- Lets a drip tray overflow safely to the ground instead of onto the battery and electronics below it.
- Datum: underside of the robot's floor plate, on the axis of its 16 mm hole.
- The tray's underside lies 328 mm above the datum. It is 1 mm stainless sheet with walls 44 mm high inside, and has a 12 mm hole for the pipe on the datum's axis.
- Beside the tank that stands in it, the tray has 0.041 m² of free floor; another 0.15 litre fits under the tank.
- On a level floor, at least 1.2 litres must stay in the tray before any runs off, and the tray must never run over its walls. The feed pump can deliver 0.2 litres a minute.
- Liquid: dilute hydrogen peroxide.
- The joint with the tray must be tight.
- 150 a year.

The rim's height decides how much the tray keeps. At 30 mm above the tray's floor it holds 0.041 m² × 30 mm = 1.2 litres, plus 0.15 under the tank, and 14 mm of wall remains above the rim.

With those 14 mm of head, a 10 mm bore passes about 1.5 litres a minute, seven times what the pump can deliver. The outside is 12 mm, so the pipe drops through the floor's 16 mm hole with 2 mm all round. Over the 328 mm below the tray that allows a lean of only 0.35°, so a jig must hold the pipe square to the tray while it is welded. It ends flush with the floor's underside, where nothing can catch it. That makes it 359 mm long.

I take 316 stainless tube for the peroxide. Its 1 mm wall matches the tray's sheet, so both edges melt evenly when the pipe is welded in. The piece itself is one length of tube, sawn square.

The part in OpenSCAD (millimetres):

```openscad
// Spill pipe.

$fn = 96;

WALL = 3;  // thickness of the robot's plastic covers; the pipe's own wall is 1
CLEARANCE = 61;
SHOULDER_TOP = 392;
CHASSIS_TOP = SHOULDER_TOP - WALL;
DRIP_T = 1;
SPILL_D = 12;
SPILL_UP = 30;

SPILL_L = CHASSIS_TOP + DRIP_T + SPILL_UP - CLEARANCE;
bore = SPILL_D - 2;

eps = 0.01;

difference() {
    cylinder(d = SPILL_D, h = SPILL_L);
    translate([0, 0, -eps])
        cylinder(d = bore, h = SPILL_L + 2 * eps);
}
```
